This frame carries the front bearing of an air capacitor's live rotor and keeps it off the earthed case. Each of our 300 match boxes a year has one.

Datum is the rotor's axis; the floor is 38.9 mm below. The bush is 10 mm outside, with a 1 mm flange at the rear. A clip on the shaft in front and a shimmed shoulder behind trap frame and flange; they leave 11 mm between them, plus 0.1 mm of end play.

Behind the frame stands an earthed block, its top 25.9 mm below the axis, with M3 threads 9 mm either side and 32.4 mm below. In front lies a 1 mm live copper strap that the frame must hold. The strap's holes are 9 mm either side and 19 mm below, its lower edge 24 mm below.

Voltage is 316 V peak, doubled on full reflection. A gear 14.5 mm in front loads the shaft with 23 N.

Live strap in front, earthed block behind, live shaft through the middle: the frame has to be an insulator with low RF loss, and stiff enough for a bearing. PEI suits, and at 300 a year it is milled, not moulded.

Its thickness is a working size. Frame and 1 mm bush flange together fill the 11 mm between clip and shim, so the frame is 10 mm thick and both faces are milled. A thicker one would bind the rotor; a thinner one would let it float between the fixed blades.

The plate is 30 mm wide and stands on the floor. Round the 10 mm bore it keeps 8 mm of material above and 10 mm at the sides.

Two 3.2 mm holes take screws into the earthed block. Their heads end 5.7 mm below the strap's edge. The strap has its own pair of M3 threads higher up, above the top of the block, so its live screws do not point at the block. They do point at the first fixed blade, which is earthed too, but that stands 10 mm behind the frame.

The part in CadQuery (millimetres):

```python
"""Front frame."""

import math
import cadquery as cq

SHEET = 2
LOAD_AT = (82, 30)
FRAME_T = 10
SPUR_M = 1
SPUR_TEETH = 28
WHEEL_TEETH = 52
SPUR_ANGLE = 15.75
MESH_PLAY = 0.2
CENTRES = SPUR_M * (SPUR_TEETH + WHEEL_TEETH) / 2 + MESH_PLAY
ROTOR_AT = (LOAD_AT[0] - CENTRES * math.cos(math.radians(SPUR_ANGLE)), LOAD_AT[1] + CENTRES * math.sin(math.radians(SPUR_ANGLE)))
ROTOR_H = ROTOR_AT[1] - SHEET  # axis over the floor
FRAME_W = 30
BUS_H = 13
FRAME_HOLES = [(x, BUS_H / 2 - ROTOR_H) for x in (-9, 9)]
FRAME_HOLE = 3.2
STRAP_HOLES = [(-9, -19), (9, -19)]
ROTOR_BUSH = 10

frame = (
    cq.Workplane("XY")
    .center(0, (13 - ROTOR_H) / 2)
    .rect(FRAME_W, 13 + ROTOR_H)
    .extrude(FRAME_T)
    .edges("|Z and <Y").fillet(1)
    .edges("|Z and >Y").fillet(5)
    .faces(">Z").workplane(origin=(0, 0, FRAME_T))
    .hole(ROTOR_BUSH)
    .pushPoints(FRAME_HOLES).hole(FRAME_HOLE)
    .pushPoints(STRAP_HOLES).hole(3)
)

result = frame
```
